Fixed body of a pipe-welding head. It guides a C-shaped ring gear and holds the gears that turn it. 200 a year.

Datum: pipe axis, y up; z = 0 at the back face.

- Pipe to 168 mm enters from below; clamp jaws open sideways inside the bore.
- Ring flange: radius 115.5 to 129, z 7 to 12.9. Its hub covers radius 105 to 121.5 from z 13.3.
- Seven 9 mm guide rollers at radius 111, every 40° from -30°, on 4 mm studs that are eccentric by 0.2 mm, to set the play.
- 6 mm gear studs: (±104.69, 95.93), (±87.20, 135.22), (±36.15, 162.74); gears 30, 60 and 60 mm across.
- Drive gear (0, 201.5): 16 × 5 bearing; behind it, 38 mm motor spigot, four M4 on radius 24.5.
- Cover at z 13: eight M5, two 4 mm dowels.
- Clamp pillars behind: 9 mm spigots, M5, at (±88.88, 165.93), (±120, 92).
- Sensor M5 at (0, 166); handle on top, two M5, x ±60.
- Tooth force 190 N; greased, dusty site; carried by hand.

Gear centres, ring groove and dowels must agree, so I mill them all from the front of one 6061 plate, 13 mm thick. Only the shallow seats for motor and pillars are cut from behind. Moulds or castings make no sense at 200 a year.

The groove is 6.1 mm deep, which gives the flange 0.2 mm of end play against the cover. The floor left under it is 6.9 mm, so a 6 mm stud is held over about its own diameter. That thickness is kept only under the ring and round studs, pillars, sensor and motor. Elsewhere I pocket the floor to a 2 mm skin, because someone lifts this by hand. The floor pockets have 6.5 mm corners for a 12 mm cutter.

The throat is 172 mm wide, 2 mm a side on the largest pipe. The bore has a radius of 105 mm, with a relief 2 mm deep on each side where the jaws swing out. The part is anodised against site wear.

CAD program (build123d, mm):

```python
"""Housing. x and y are the brief's; z = 0 lies 29 mm in front of the back face, so the back is at z = -29 and the cover's joint at z = -16."""

import functools
import math
from build123d import *

def polar(radius, angle, origin=(0, 0)):
    return (origin[0] + radius * math.cos(math.radians(angle)), origin[1] + radius * math.sin(math.radians(angle)))


def heading(a, b):
    return math.degrees(math.atan2(b[1] - a[1], b[0] - a[0]))


def both_sides(*points):
    """Each point on the right, then its mirror image on the left."""
    return [(side * x, y) for x, y in points for side in (1, -1)]


PITCH = {2: 0.4, 3: 0.5, 4: 0.7, 5: 0.8, 6: 1, 8: 1, 10: 1.5, 16: 1}  # M8 and M16 are fine threads
CLEARANCE = {2: 2.4, 3: 3.4, 4: 4.5, 5: 5.5, 6: 6.6}
DOWEL_FIT = 0.02  # a dowel's hole is reamed this much under size where it is pressed, and over size where it slips
BEARING_FIT, BEARING_SLIP = 0.007, 0.01  # the ring of a ball bearing that turns is this tight (m5, N7), and the one that stands this loose (g5, H6)
LEAD_IN = 0.3  # chamfer at the mouth of each fit
BEARINGS = {684: (4, 5.6, 9, 4), 686: (6, 8.2, 13, 5), 688: (8, 10.6, 16, 5), 695: (5, 7.6, 13, 4)}  # bore, inner ring, outside, width
OUTER_R, THROAT, TIP_R = 170, 172, 8
JOINT_FACE = -16
HOUSING_BACK = -29
HOUSING_TOP, HOUSING_TOP_W, FLANK_X, FLANK_ANGLE = 233.5, 140, 141.5, 30
BORE_R = 105
WALL, SKIN = 4, 2
JAW_RELIEF_R, JAW_RELIEF_DEPTH = 30, 2  # in the bore, behind each jaw
GROOVE_FLOOR, GROOVE_OUTER_R = -22.1, 130.5
COVER_SCREWS = both_sides((75.5, 201), polar(160, 20), polar(160, -12), polar(160, -45))
COVER_DOWELS = both_sides(polar(146, 4))
FLOOR_POCKETS = [
    [(4, 134), (36, 130), (75, 112), (76, 174), (92, 176), (84, 191), (52, 191), (52, 228), (32, 228), (32, 180), (47, 170), (47, 152), (4, 152)],
    [(97, 110), (136, 104), (97, 162)],
]
HANDLE_SCREW_X, HANDLE_SCREW_Z = 60, -22.5
MODULE = 1
RING_TEETH, PINION_TEETH, IDLER_TEETH, DRIVE_TEETH = 256, 28, 58, 48
RING_TRACK_R = 115.5
DRIVE_AT = (0, 201.5)
PINION_AT = polar(MODULE * (RING_TEETH + PINION_TEETH) / 2, 42.5)
LOWER_IDLER_AT = polar(MODULE * (PINION_TEETH + IDLER_TEETH) / 2, 114, PINION_AT)
IDLER_SPAN, DRIVE_SPAN = MODULE * IDLER_TEETH, MODULE * (IDLER_TEETH + DRIVE_TEETH) / 2
CHORD = math.dist(LOWER_IDLER_AT, DRIVE_AT)
IDLER_SAG = math.degrees(math.acos((IDLER_SPAN**2 + CHORD**2 - DRIVE_SPAN**2) / (2 * IDLER_SPAN * CHORD)))
UPPER_IDLER_AT = polar(IDLER_SPAN, heading(LOWER_IDLER_AT, DRIVE_AT) + IDLER_SAG, LOWER_IDLER_AT)
GEAR_STUDS = both_sides(PINION_AT, LOWER_IDLER_AT, UPPER_IDLER_AT)
STATIONS = [-30 + 40 * k for k in range(7)]
INNER_ROLLERS = [polar(RING_TRACK_R - BEARINGS[684][2] / 2, angle) for angle in STATIONS]
ROLLER_ROOM_D = 10
ECCENTRIC = 0.2
SENSOR_AT = (0, 166)
MOUNT_SCREWS = [polar(24.5, 45 + 90 * k) for k in range(4)]
MOUNT_SPIGOT_D = 38
ROCKER_Y = 107
TAIL = (30, 20)
CRANK, CRANK_OPEN, PAST_CENTRE, CRANK_BOSS_R = 12, 59, 3, 8.5
LEVER_SHUT = CRANK_OPEN + PAST_CENTRE
LINK_RISE = 28  # part of the clamp's lever linkage, which here only places the upper pillars
PIVOT_X = 60
PIVOT_Y = ROCKER_Y + TAIL[1] + LINK_RISE + CRANK
PIVOTS = both_sides((PIVOT_X, PIVOT_Y))
PILLAR_D = 12
PILLAR_SPIGOT_D = 9
PILLAR_SINK = 1
STOP_ARM = 25
SHUT_STOP = polar(CRANK_BOSS_R + PILLAR_D / 2, 180 + LEVER_SHUT, polar(STOP_ARM, 90 + LEVER_SHUT, PIVOTS[1]))  # the lever shuts on a pillar
PILLARS = both_sides((-SHUT_STOP[0], SHUT_STOP[1]), (120, 92))


def front(z):
    return Plane.XY.offset(z)


def back(z):
    """A plane that looks along -z; its y runs against the piece's."""
    return Plane((0, 0, z), x_dir=(1, 0, 0), z_dir=(0, 0, -1))


def flipped(points):
    return [(x, -y) for x, y in points]


def bores(plane, points, diameter, depth):
    with Locations(plane), Locations(*points):
        Cylinder(diameter / 2, depth, align=(Align.CENTER, Align.CENTER, Align.MAX), mode=Mode.SUBTRACT)


def seats(plane, points, diameter, depth):
    """Reamed or bored fits, with their lead-in."""
    bores(plane, points, diameter, depth)
    with Locations(plane), Locations(*points):
        Cone(diameter / 2, diameter / 2 + LEAD_IN, LEAD_IN, align=(Align.CENTER, Align.CENTER, Align.MAX), mode=Mode.SUBTRACT)


def bearing_seats(plane, points, number, turns=False):
    """turns: the seat turns against the load, and so holds its ring tight."""
    _, _, outside, width = BEARINGS[number]
    seats(plane, points, outside - BEARING_FIT if turns else outside + BEARING_SLIP, width)


def taps(plane, points, size, depth):
    """Blind threads, drilled two pitches deeper."""
    bores(plane, points, size, depth)
    bores(plane, points, round(size - PITCH[size], 1), depth + 2 * PITCH[size])


def countersinks(plane, points, size, through):
    with Locations(plane), Locations(*points):
        CounterSinkHole(CLEARANCE[size] / 2, 1.12 * size, through, 90)


def pad(xs, ys, radius=0, mode=Mode.ADD):
    with Locations((sum(xs) / 2, sum(ys) / 2)):
        if radius:
            RectangleRounded(xs[1] - xs[0], ys[1] - ys[0], radius, mode=mode)
        else:
            Rectangle(xs[1] - xs[0], ys[1] - ys[0], mode=mode)


def discs(points, diameter, mode=Mode.ADD):
    with Locations(*points):
        Circle(diameter / 2, mode=mode)


def outline(*corners, mode=Mode.ADD):
    """A polygon of corners (x, y) or (x, y, radius), counter-clockwise."""
    face = Face(Wire.make_polygon([corner[:2] for corner in corners]))
    for x, y, radius in (corner for corner in corners if len(corner) == 3):
        face = face.fillet_2d(radius, [face.vertices().sort_by_distance((x, y, 0))[0]])
    add(face, mode=mode)


def sector(inner_r, outer_r, start, end, radius):
    """Part of a ring, with rounded corners."""
    def arc(r, first, last):
        return Edge.make_three_point_arc(*[polar(r, angle) for angle in (first, (first + last) / 2, last)])

    face = Face(Wire([Edge.make_line(polar(inner_r, start), polar(outer_r, start)), arc(outer_r, start, end),
                      Edge.make_line(polar(outer_r, end), polar(inner_r, end)), arc(inner_r, end, start)]))
    add(face.fillet_2d(radius, face.vertices()))


def symmetric(*corners):
    """The right half's corners, from the bottom up, and their mirror images."""
    return [*corners, *[(-x, *rest) for x, *rest in reversed(corners)]]


def round_corners(sketch, points, radius):
    fillet([sketch.vertices().sort_by_distance((*point, 0))[0] for point in points], radius)


def stud_holes(rollers):
    """Each roller's stud stands beside it, in the middle of its adjustment."""
    return [polar(ECCENTRIC, angle + 90, centre) for angle, centre in zip(STATIONS, rollers)]


def cut_throat(half_width=THROAT / 2):
    pad((-half_width, half_width), (-2 * OUTER_R, 0), mode=Mode.SUBTRACT)


def horn_tips(radius=OUTER_R, half_width=THROAT / 2):
    return both_sides((half_width, -math.sqrt(radius**2 - half_width**2)))


@functools.cache
def body_outline(bore_r):
    """Housing and cover: a horseshoe under a tapered head."""
    knee = HOUSING_TOP - (FLANK_X - HOUSING_TOP_W / 2) / math.tan(math.radians(FLANK_ANGLE))
    with BuildSketch() as shape:
        Circle(OUTER_R)
        outline(*symmetric((FLANK_X, 0), (FLANK_X, knee, 12), (HOUSING_TOP_W / 2, HOUSING_TOP, 2)))
        round_corners(shape, both_sides((FLANK_X, math.sqrt(OUTER_R**2 - FLANK_X**2))), 12)
        Circle(bore_r, mode=Mode.SUBTRACT)
        cut_throat()
        round_corners(shape, horn_tips(), TIP_R)
    return shape.sketch


@functools.cache
def horn_pockets():
    """Three pockets in each horn, in housing and cover alike."""
    inner_r, outer_r = GROOVE_OUTER_R + WALL - 1, OUTER_R - WALL + 1
    with BuildSketch() as pockets:
        for start, end in ((-42.5, -14.5), (-9.5, 2), (6, 17.5)):
            sector(inner_r, outer_r, start, end, 6.5)
            sector(inner_r, outer_r, 180 - end, 180 - start, 6.5)
    return pockets.sketch


def inside_flank(y):
    return HOUSING_TOP_W / 2 - WALL / math.cos(math.radians(FLANK_ANGLE)) + (HOUSING_TOP - y) * math.tan(math.radians(FLANK_ANGLE))


@functools.cache
def gear_room_outline():
    """The room of the gear train, with bosses for the cover's and the handle's screws."""
    inner_r, top, bottom, boss = GROOVE_OUTER_R + WALL - 1, HOUSING_TOP - WALL, 64, 13
    screw_x, screw_y = COVER_SCREWS[0]
    with BuildSketch() as room:
        outline(*symmetric((FLANK_X + 9, bottom, 6.5), (FLANK_X - WALL - 1, 95, 12), (inside_flank(112), 112, 12), (inside_flank(screw_y - 9), screw_y - 9, 6.5),
                           (screw_x - 8, screw_y - 9, 6.5), (screw_x - 8, top - boss, 6.5), (HANDLE_SCREW_X - 7, top - boss, 3), (HANDLE_SCREW_X - 7, top, 6.5)))
        Circle(inner_r, mode=Mode.SUBTRACT)
        round_corners(room, both_sides((math.sqrt(inner_r**2 - bottom**2), bottom)), 6.5)
    return room.sketch


@functools.cache
def make_housing():
    depth = JOINT_FACE - HOUSING_BACK
    with BuildPart() as housing:
        with BuildSketch(front(HOUSING_BACK)):
            add(body_outline(BORE_R))
            discs(both_sides((BORE_R + JAW_RELIEF_DEPTH - JAW_RELIEF_R, 0)), 2 * JAW_RELIEF_R, Mode.SUBTRACT)
        extrude(amount=depth)
        with BuildSketch(front(GROOVE_FLOOR)):
            Circle(GROOVE_OUTER_R)
            Circle(RING_TRACK_R - 0.3, mode=Mode.SUBTRACT)
            add(gear_room_outline())
            discs(both_sides(PINION_AT), MODULE * PINION_TEETH + 5)
            discs(both_sides(LOWER_IDLER_AT), MODULE * IDLER_TEETH + 3.5)
            discs(INNER_ROLLERS, ROLLER_ROOM_D)
        extrude(amount=depth, mode=Mode.SUBTRACT)
        # The floor stays thick only under the ring and round studs, pillars, sensor and motor
        with BuildSketch(front(HOUSING_BACK + SKIN)):
            add(horn_pockets())
            for corners in FLOOR_POCKETS:
                outline(*[(x, y, 6.5) for x, y in corners])
                outline(*[(-x, y, 6.5) for x, y in reversed(corners)])
        extrude(amount=depth, mode=Mode.SUBTRACT)
        bores(front(JOINT_FACE), COVER_SCREWS, 5, depth)
        seats(front(JOINT_FACE), COVER_DOWELS, 4 - DOWEL_FIT, depth)
        seats(front(GROOVE_FLOOR), stud_holes(INNER_ROLLERS), 4, depth)
        seats(front(GROOVE_FLOOR), GEAR_STUDS, 6, depth)
        bores(front(JOINT_FACE), [SENSOR_AT], 5, depth)
        bores(front(JOINT_FACE), [(DRIVE_AT[0] + x, DRIVE_AT[1] + y) for x, y in MOUNT_SCREWS], 4, depth)
        bearing_seats(front(GROOVE_FLOOR), [DRIVE_AT], 688)
        bores(front(GROOVE_FLOOR), [DRIVE_AT], 13, depth)
        countersinks(front(GROOVE_FLOOR), PILLARS, 5, depth)
        seats(back(HOUSING_BACK), flipped(PILLARS), PILLAR_SPIGOT_D, PILLAR_SINK)
        seats(back(HOUSING_BACK), flipped([DRIVE_AT]), MOUNT_SPIGOT_D, 1)
        taps(Plane.ZX.offset(HOUSING_TOP), [(HANDLE_SCREW_Z, x) for x in (-HANDLE_SCREW_X, HANDLE_SCREW_X)], 5, 10)
    return housing.part


result = make_housing()
```
